Wanted: a guard round the last reducer of a robot wrist, which also serves as the striker when the wrist tilts to its end stops. Take the front of the reducer's mounting flange as datum.

The reducer's case, 112.9 mm across, stands 23 mm forward of it. A rotating tool flange, 100 mm across, runs from 26 to 54 mm, and its front face must stay proud of the guard. The reducer's flange is 10 mm thick, with twelve 5.5 mm holes on a 123 mm circle; M5 threads lie behind it in a body 138 mm across. At each end of the tilt the guard lies along a rubber pad whose face is 69 mm from the tool axis, from 12 to 52 mm forward. It presses there with up to 4.3 kN. The tool axis is zeroed with a 6 mm key, which also enters a notch 6 mm wide and 2 mm deep in the tool flange's front edge; at zero that notch stands midway between two of the twelve holes. Spatter and dust are everywhere. 800 a year.

The pads set the outside at 138 mm, which also makes the guard flush with the body behind it. It is a plain ring, so I turn it from hollow 6061-T6 bar, drill it and paint it. The rear bore, the rear face, the seats of the screw heads and the key's notch stay bare: a coat of 0.06 mm would take 0.12 mm off the bore, which has only 0.1 mm of play on the case, and would narrow the notch to 5.88 mm, too tight for the 6 mm key.

The length is 50 mm. It covers nearly the whole pad and leaves the tool flange 4 mm proud. Inside there are two bores. The rear one, 113 mm and 25 mm deep, centres the ring on the reducer's case. The front one narrows to 102 mm and leaves a 1 mm gap round the turning flange, so little spatter gets in. The wall is 12.5 mm at the rear and 18 mm at the front, to take the pad's 4.3 kN.

The same twelve long M5 screws clamp ring and reducer to the body, so the reducer needs no screws of its own. Their heads are sunk 5 mm, flush with the front. A notch 6 mm wide and 2 mm deep at the mouth takes the zeroing key. Its floor is at 48 mm and that of the tool flange's notch at 52 mm, so a straight key lying in the flange's notch passes 2 mm above the guard. So I ask the key's designer for a stepped one: 6 mm wide and 14 mm long, with round ends, its outer 6 mm reaching 4 mm lower than the rest. That leg stands 51 to 57 mm from the tool axis, clear of the flange's edge at 50 mm and inside the guard's notch, which ends at 59 mm, so the key seats in both.

The model, in build123d:

```python
"""Nose ring."""

import math
from types import SimpleNamespace as Sizes
from typing import NamedTuple
from build123d import *

STOCK = 3
PITCH = {3: 0.5, 4: 0.7, 5: 0.8, 6: 1, 8: 1.25, 10: 1.5, 12: 1.75, 16: 2, 20: 2.5}
CLEARANCE = {3: 3.4, 4: 4.5, 5: 5.5, 6: 6.6, 8: 9, 10: 11, 12: 13.5, 16: 18}
COUNTERBORE = {3: 6.5, 4: 8, 5: 10, 6: 11, 8: 14.5, 10: 17.5, 12: 20, 16: 32}
MARK = Sizes(wide=6, deep=2, long=4)  # notches on both sides of a joint: a 6 mm key, stepped where one side stands proud, drops into both at its zero


class Screws(NamedTuple):
    """A screw pattern on a joint face: thread, length, what is clamped, the places, and the thickness of a hardened washer under each head."""
    m: int
    length: float
    grip: float
    spots: tuple
    washer: float = 0

    @property
    def thread(self):
        return math.ceil(self.length - self.grip - self.washer + 1.6 * PITCH[self.m])

    @property
    def drilled(self):
        return self.thread + 2 * PITCH[self.m]


def polar(r, angle):
    return r * math.cos(math.radians(angle)), r * math.sin(math.radians(angle))


def ring(d, count, start=0):
    return tuple(polar(d / 2, start + 360 * k / count) for k in range(count))


WRIST_REDUCER = Sizes(output=96, output_long=20, case=113, case_from=3, length=50, flange=(133, 26, 36), shaft=25, hub_room=(38, 39), shoulder=30,
                      case_spots=ring(123, 12, 15), output_spots=ring(76, 12)[2:-1], dowel_spot=(40, 0), recess=(50, 4.5), ports=((0, 40), (0, -40)))
J5_CASE_SCREWS = Screws(5, 20, 10, WRIST_REDUCER.case_spots)
NOSE_RING = Sizes(d=138, long=50, mouth=(102, 25), screws=Screws(5, 65, 55, WRIST_REDUCER.case_spots))  # guards the J6 reducer, and meets the J5 stop


def top(z, x=0, y=0):
    return Plane((x, y, z), (1, 0, 0), (0, 0, 1))


def spot(plane, x, y, z=0):
    return Plane(plane.from_local_coords((x, y, z)), plane.x_dir, plane.z_dir)


RING_MARK = (top(NOSE_RING.long), NOSE_RING.mouth[0] / 2 + 1)


def outline(*corners):
    """A face through corners (x, y) or (x, y, radius)."""
    face = Face(Wire.make_polygon([c[:2] for c in corners]))
    for x, y, r in (c for c in corners if len(c) > 2):
        face = face.fillet_2d(r, [face.vertices().sort_by_distance((x, y, 0))[0]])
    return face if face.normal_at().Z > 0 else -face


def hull(*circles):
    """The face that a band round circles (x, y, radius) takes in; they are listed anticlockwise."""
    pairs = list(zip(circles, circles[1:] + circles[:1]))
    leave = [math.degrees(math.atan2(b[1] - a[1], b[0] - a[0]) - math.acos((a[2] - b[2]) / math.dist(a[:2], b[:2]))) for a, b in pairs]
    edges = []
    for (a, b), out, onward in zip(pairs, leave, leave[1:] + leave[:1]):
        start = Vector(a[:2]) + polar(a[2], out)
        arc = [Vector(b[:2]) + polar(b[2], out + part * ((onward - out) % 360)) for part in (0, 0.5, 1)]
        edges += [Edge.make_line(start, arc[0]), Edge.make_three_point_arc(*arc)]
    return Face(Wire(edges))


def pad(plane, face, height, taper=0, mode=Mode.ADD):
    """Extrudes a face from a plane; a negative height goes behind it."""
    placed = plane * (face if height > 0 else -face)
    extrude(placed, abs(height), dir=plane.z_dir * math.copysign(1, height), taper=taper, mode=mode, clean=False)


def cut(plane, face, height, taper=0):
    pad(plane, face, height, taper, Mode.SUBTRACT)


def turned(plane, *profile, mode=Mode.ADD):
    """Revolves corners (r, z) or (r, z, radius) about a plane's normal."""
    add(plane * Solid.revolve(Plane.XZ * outline(*profile), 360, Axis.Z), mode=mode, clean=False)


def holes(plane, spots, *profile):
    tool = Solid.revolve(Plane.XZ * outline(*profile), 360, Axis.Z)
    add([spot(plane, x, y) * tool for x, y in spots], mode=Mode.SUBTRACT, clean=False)


def mark_outline(r):
    half = MARK.wide / 2
    return hull((r - MARK.long, 0, half), (r + MARK.long, 0, half))


def zero_mark(plane, r):
    cut(plane.offset(-MARK.deep), mark_outline(r), MARK.deep + 2 * STOCK)


def cleared(plane, screws, sink=0, sink_d=0):
    """Clearance holes ahead of a joint face, counterbored so far above the heads' seats."""
    r, wide = CLEARANCE[screws.m] / 2, (sink_d or COUNTERBORE[screws.m]) / 2
    above = [(wide, screws.grip), (wide, screws.grip + sink)] if sink else []
    holes(plane, screws.spots, (0, 0), (r, 0), (r, screws.grip), *above, (0, screws.grip + sink))


def stepped(*steps, edge=0.5):
    """The outside of a turned piece from its (diameter, from, to) steps, with each convex corner chamfered."""
    sizes, corners = [0, *(d for d, _, _ in steps), 0], []
    for (d, z0, z1), before, after in zip(steps, sizes, sizes[2:]):
        first, last = min(edge, (d - before) / 2), min(edge, (d - after) / 2)
        corners += [(d / 2 - first, z0), (d / 2, z0 + first)] if first > 0 else [(d / 2, z0)]
        corners += [(d / 2, z1 - last), (d / 2 - last, z1)] if last > 0 else [(d / 2, z1)]
    return [c for c, following in zip(corners, corners[1:] + [(0, 0)]) if math.dist(c, following) > 1e-6]


def hollow(*steps, edge=0.5):
    """The inside of a turned piece, likewise; it runs back along the axis, so that it closes the outside."""
    wide = 2 * max(d for d, _, _ in steps)
    return [(wide / 2 - r, z) for r, z in stepped(*((wide - d, z0, z1) for d, z0, z1 in steps), edge=edge)][::-1]


def nose_ring_profile():
    n, (mouth, deep) = NOSE_RING, NOSE_RING.mouth
    return stepped((n.d, 0, n.long), edge=1.5) + hollow((WRIST_REDUCER.case, 0, n.long - deep), (mouth, n.long - deep, n.long), edge=0.3)


with BuildPart() as piece:
    turned(Plane.XY, *nose_ring_profile())
    cleared(top(-J5_CASE_SCREWS.grip), NOSE_RING.screws, sink=NOSE_RING.screws.m)
    zero_mark(*RING_MARK)

result = piece.part
```
